- A lid on the cover over a robot's steering drive. Behind it are a slip ring and a position sensor that service staff must reach.
- It lies on a flat, sloping steel face, 135 mm uphill by 110 mm across, tilted 39 degrees.
- Opening to close: 86 × 52 mm, centred on that face.
- Four M3 threads stand round the opening's centre, 102 mm apart uphill and 58 mm across. Their nuts sit behind the steel, so the face is flush.
- Load: a hand leaning on it, say 200 N.
- Dry indoor use, dust only; it is on show.
- Four per robot, 96 a year.

A flat lid that overlaps the opening needs no rebate or hinge, and four screws give access often enough for service. I make it 116 × 72 mm with 5 mm corners. It overlaps the opening by 15 mm at the ends and 10 mm at the sides, and stays on the flat of the slope.

The material is 7.94 mm 6061-T6 plate. Across the 52 mm opening, 200 N in the middle gives at most 200 × 52 / 4 = 2.6 N m. Even a strip only 50 mm wide has 50 × 7.94² / 6 = 525 mm³, so the stress is 5 MPa and no ribs or folded edges are needed.

The laser cuts the outline. The four 3.4 mm holes are less than half as wide as the plate is thick, so they are drilled for a straight bore. Each centre is 7 mm from the edges. Tumbling breaks the edges before powder coating.

CAD program (CadQuery, mm):

```python
"""Hatch."""

import cadquery as cq

CLEAR = {2: 2.4, 2.5: 2.9, 3: 3.4, 4: 4.5, 5: 5.5, 6: 6.6, 8: 9}
HATCH = (116, 72, 7.94)
HATCH_SCREWS = (HATCH[0] - 14, HATCH[1] - 14, 2, 2)

result = (
    cq.Workplane("XY")
    .box(*HATCH, centered=(True, True, False))
    .edges("|Z")
    .fillet(5)
    .faces(">Z")
    .workplane(origin=(0, 0, HATCH[2]))
    .rarray(*HATCH_SCREWS)
    .hole(CLEAR[3])
)
```
